In a spring counterbalancer a pull rod runs through the drum's front lid, with a piston on its inner end. Something in the lid has to carry two bushes that keep the rod straight. Distances run inward from the lid's outer end.

- Lid: bore of 60 mm, from 0 to 87 mm.
- Rod: 40 mm, sliding about 200 mm millions of times.
- Bushes: 40 × 50 mm, each 40 mm long.
- Piston: 278 mm across in a drum of 290 mm bore, which it must never touch. Its near end moves between 335 and 535 mm.
- A coil spring of 168 mm inside diameter surrounds the space.
- Side load: about 0.8 kN on a bush, from the drum's weight and a spring pull of 28 kN up to 5 mm off centre.
- Yearly number: 2,000.

Two bushes close together in the lid would let the piston swing. I use a tube 290 mm long with a bush at each end, which puts their centres 250 mm apart. With 0.05 mm of play in each, the piston wanders by about 0.1 mm, against 6 mm of room. The tube's inner end stays 45 mm short of the piston at its nearest.

The stock is S355 tube, 65 × 45 mm. It keeps its own outside over 203 mm and its own bore between the bushes, so only the ends are turned. The front 87 mm is turned down to enter the lid, and the shoulder behind it stops against the lid's inner end. Only the 37 mm next to the shoulder are 60.06 mm, for a press fit. Along the whole 87 mm, this fit would also squeeze the front bush through a wall of only 5 mm: it would close the bush by about 0.03 mm and leave about 0.02 mm of its 0.05 mm of play, so the rod could bind. The first 50 mm are therefore 59.9 mm, with a chamfer up to the press fit. That is 10 mm more than the bush is long, because the fit also draws the tube in a little way beyond its own edge; the 37 mm behind that are enough to hold the tube. The bush seats are 50 mm, 40 mm deep, with chamfered mouths.

The wall is more than strength needs: 0.8 kN at the inner bush gives about 10 MPa where the turned front begins, and bends the tube by 0.01 mm.

The part in FreeCAD (millimetres):

```python
"""Rod guide. Its inner end is at z = 0, and its front, level with the lid's outer end, at z = 290."""

import FreeCAD as App
import Part
from FreeCAD import Vector

TIGHT = 0.06
LEAD_IN = 1
MOUTH = 0.5

DRUM_SEAT = 5
LID_T = 16
NOSE_LENGTH = 44
GUIDE = (50, 40)
ROD_GUIDE, GUIDE_SEAT_D = (65, 45, 290), 60  # a tube in the front lid with a bush at each end: it carries the rod so that the piston runs 6 clear of the drum
GUIDE_RELIEF = (59.9, 50)  # diameter and length of the tube's front, which clears the lid so that the press fit doesn't squeeze the bush
SPRING_SPIGOT = 22


def spin(points):
    """Revolves a profile (radius, height) about the Z axis."""
    corners = [Vector(r, 0, z) for r, z in points]
    face = Part.Face(Part.makePolygon(corners + corners[:1]))
    return face.revolve(Vector(0, 0, 0), Vector(0, 0, 1), 360)


def cup(outside, inside, length, edge=LEAD_IN):
    """The profile of a plain sleeve with its lead-in chamfers."""
    return [(inside / 2, 0), (outside / 2 - edge, 0), (outside / 2, edge), (outside / 2, length - edge), (outside / 2 - edge, length), (inside / 2, length)]


GUIDE_SEAT_DEPTH = DRUM_SEAT + SPRING_SPIGOT + LID_T + NOSE_LENGTH
GUIDE_NECK, GUIDE_NECK_R = ROD_GUIDE[2] - GUIDE_SEAT_DEPTH, (GUIDE_SEAT_D + TIGHT) / 2
GUIDE_PROFILE = [(GUIDE[0] / 2 + MOUTH, 0), *cup(ROD_GUIDE[0], 0, ROD_GUIDE[2])[1:3], (ROD_GUIDE[0] / 2, GUIDE_NECK), (GUIDE_NECK_R, GUIDE_NECK), (GUIDE_NECK_R, ROD_GUIDE[2] - GUIDE_RELIEF[1]),
                 (GUIDE_RELIEF[0] / 2, ROD_GUIDE[2] - GUIDE_RELIEF[1] + LEAD_IN), *cup(GUIDE_RELIEF[0], 0, ROD_GUIDE[2])[3:5],
                 (GUIDE[0] / 2 + MOUTH, ROD_GUIDE[2]), (GUIDE[0] / 2, ROD_GUIDE[2] - MOUTH), (GUIDE[0] / 2, ROD_GUIDE[2] - GUIDE[1]), (ROD_GUIDE[1] / 2, ROD_GUIDE[2] - GUIDE[1]),
                 (ROD_GUIDE[1] / 2, GUIDE[1]), (GUIDE[0] / 2, GUIDE[1]), (GUIDE[0] / 2, MOUTH)]

result = spin(GUIDE_PROFILE)
Part.show(result)
```
